A 50 kg switch slides on two long shelves, one on each rail of the rack. Design the shelf; the same part should serve both sides, so 4,000 are needed a year.

Datum: the rack's middle (x), the switch's lower edge (z), its face (y), in mm.

- Rail's inner face: x = 223.5. The rail ends at y = 744; the shelf is welded to it and runs from y = 34 to 798.
- The switch stands on a trough, flat from x = 206 to 215.9 at z = 1.8. Its outer edge rises to x = 217.3, z = 4.1; inward of x = 204.4 the underside is at z = 3.7.
- Chassis wall: x = 218. A strip on it passes over the shelf at z = 11.5.
- A cross strap, 1.2 thick with its top at z = 2, is welded under the shelf at y = 700 to 740 and ends at x = 201.7.
- Stay above z = 0.
- Load: 245 N along the shelf; with the switch drawn out, on the front 48 mm.

There are under 4 mm between the switch's underside and the limit below, so the shelf is a joggled sheet, not a box. One section all along suits roll forming: steel HC500LA, 1.2 mm, zinc plated after welding.

From the rail it has a leg up to z = 10.5, 1 mm below the strip, then a step down to the floor, whose top is at z = 1.8. Inward it rises again to a lip with its underside at z = 2, so the strap fits beneath and stays 0.2 mm above the shelf's own underside. The two slopes guide the trough sideways.

With the switch home, 245 N at a lever of 11.3 mm over 764 mm gives 15 MPa. Drawn out, the same load on 48 mm gives about 240 MPa on average and, if the load tapers off evenly to nothing over those 48 mm, twice that, about 480 MPa, at the very front. DC01 can be counted on for only 140 MPa, so in that steel the edge could bend. HC500LA yields at 500 MPa or more and carries the load, though with only about 4% in hand at the very front. It springs back more than DC01, so the rolls must bend it further. A lift should still take the weight early. The leg has only about 4.5 mm of flat for spot welds; these need a trial.

CAD program (FreeCAD, mm):

```python
"""Rail shelf. Steps down from the rail's web to the floor on which the switch's trough slides, and joggles up to its lip.

x and z are the brief's; y = 0 is the middle of the shelf's length, 416 behind the switch's face.
"""

import FreeCAD as App
import Part
from FreeCAD import Vector

REAR = 800
STEEL = 1.2  # HC500LA, for the load on the front edge with the switch drawn out
OPENING = 450
RAIL_T = 1.5
RAIL_IN = OPENING / 2 - RAIL_T
LEDGE_LIP, LEDGE_FLOOR, LEDGE_STEP, LEDGE_TOP = (197.4, 202.2, 2), (204.6, 217.3, 0.6), (219, 3.6), 10.5  # a rail's joggled shelf: raised lip, floor, step and welded leg
LEDGE_Y = (34, REAR - 2)


def bent(width, points, t):
    """Sheet bent about the y axis; the points follow one face, and the metal lies to their left."""
    points = [Vector(x, 0, z) for x, z in points]
    along = [(b - a).normalize() for a, b in zip(points, points[1:])]
    left = [Vector(-d.z, 0, d.x) for d in along]
    other = [p + (a + b) * (t / (1 + a.dot(b))) for p, a, b in zip(points, left[:1] + left, left + left[-1:])]
    outline = Part.makePolygon(points + other[::-1] + points[:1])
    outline.translate(Vector(0, -width / 2, 0))
    body = Part.Face(outline).extrude(Vector(0, width, 0))
    for p, q, a, b in zip(points[1:], other[1:], left, left[1:]):
        for corner, r in zip((p, q) if a.cross(b).y > 0 else (q, p), (t, 2 * t)):
            edge = min(body.Edges, key=lambda e: e.CenterOfMass.distanceToPoint(corner))
            body = body.makeFillet(r, [edge])
    return body


(edge, knee, lip), (inner, outer, floor) = LEDGE_LIP, LEDGE_FLOOR
section = [(edge, lip), (knee, lip), (inner, floor), (outer, floor), LEDGE_STEP, (RAIL_IN, LEDGE_STEP[1]), (RAIL_IN, LEDGE_TOP)]
shelf = bent(LEDGE_Y[1] - LEDGE_Y[0], section, STEEL)

result = shelf
Part.show(result)
```
